- Holds a guide wheel out beside a self-steering trolley; the wheel rolls along a pallet's side and steers the trolley.
- Inner end: permanently joined to a vertical steel foot plate, 152 long and 70 high. The arm leans 15° forward from square to that plate. A 10 mm hole through the plate, on the arm's centre line, opens into the arm.
- Outer end: a 45 mm square block, whose near face is 700 from the foot plate along the arm's centre line. It holds the wheel's vertical axle.
- The wheel's middle is 122 below the arm's centre line.
- Normal push at the wheel: up to 150 N. If the wheel snags on a post, the drive can pull with 720 N.
- The arm swings through a slot 100 high, centred on it, and must keep 25 clear above and below.
- 150 a year, for indoor use.

The snag sets the size. 720 N at 722 from the root is 520 N m, and because the wheel hangs 122 lower it also twists the arm with 88 N m. A closed section takes both, so I use 40 x 40 x 3 box tube.

With its rounded corners its section modulus is about 4,700 mm³, which gives 111 N/mm² in bending; the twist adds about 11 in shear. S355 leaves a factor of three. Under the normal 150 N the stress is only 23 N/mm². At 40 high the arm keeps 30 clear in the slot, above and below.

The shape needs two saw cuts and one drilled hole. The outer end is square for the block, and the inner end is mitred at 15°, so the tube sits flat on its foot for an even weld all round. The arm is zinc plated after welding. The block shuts the outer end, so with the foot's 10 mm hole as the tube's only opening, pickling acid would be trapped inside and seep out later. The tube therefore has a second 10 mm hole, through its underside only and 15 from the outer end. For plating the arm is hung aslant, foot up and underside down, so that the baths run through and drain. The bending there is slight, 27 N m in a snag.

The part in build123d (millimetres):

```python
"""Feeler arm. Mitred onto its foot"""

import math
from build123d import *

CUT = Mode.SUBTRACT


def sin(degrees):
    return math.sin(math.radians(degrees))


def cos(degrees):
    return math.cos(math.radians(degrees))


TUBE_WALL = 2
ARM = 40
ARM_WALL = 3
ARM_L = 700
ARM_SWEEP = 15
DRAIN_D, DRAIN_FROM_END = 10, 15  # drains the plating baths; the foot's hole vents them


def box_section(w, h, wall=TUBE_WALL):
    with BuildSketch() as sketch:
        RectangleRounded(w, h, 2 * wall)
        RectangleRounded(w - 2 * wall, h - 2 * wall, wall, mode=CUT)
    return sketch.sketch


with BuildPart() as part:
    extrude(Plane.YZ.offset(-ARM) * box_section(ARM, ARM, ARM_WALL), ARM_L + ARM)
    split(bisect_by=Plane((0, 0, 0), z_dir=(cos(ARM_SWEEP), -sin(ARM_SWEEP), 0)))
    with Locations((ARM_L - DRAIN_FROM_END, 0, -ARM / 2)):  # through the underside only
        Cylinder(DRAIN_D / 2, 4 * ARM_WALL, mode=CUT)

result = part.part
```
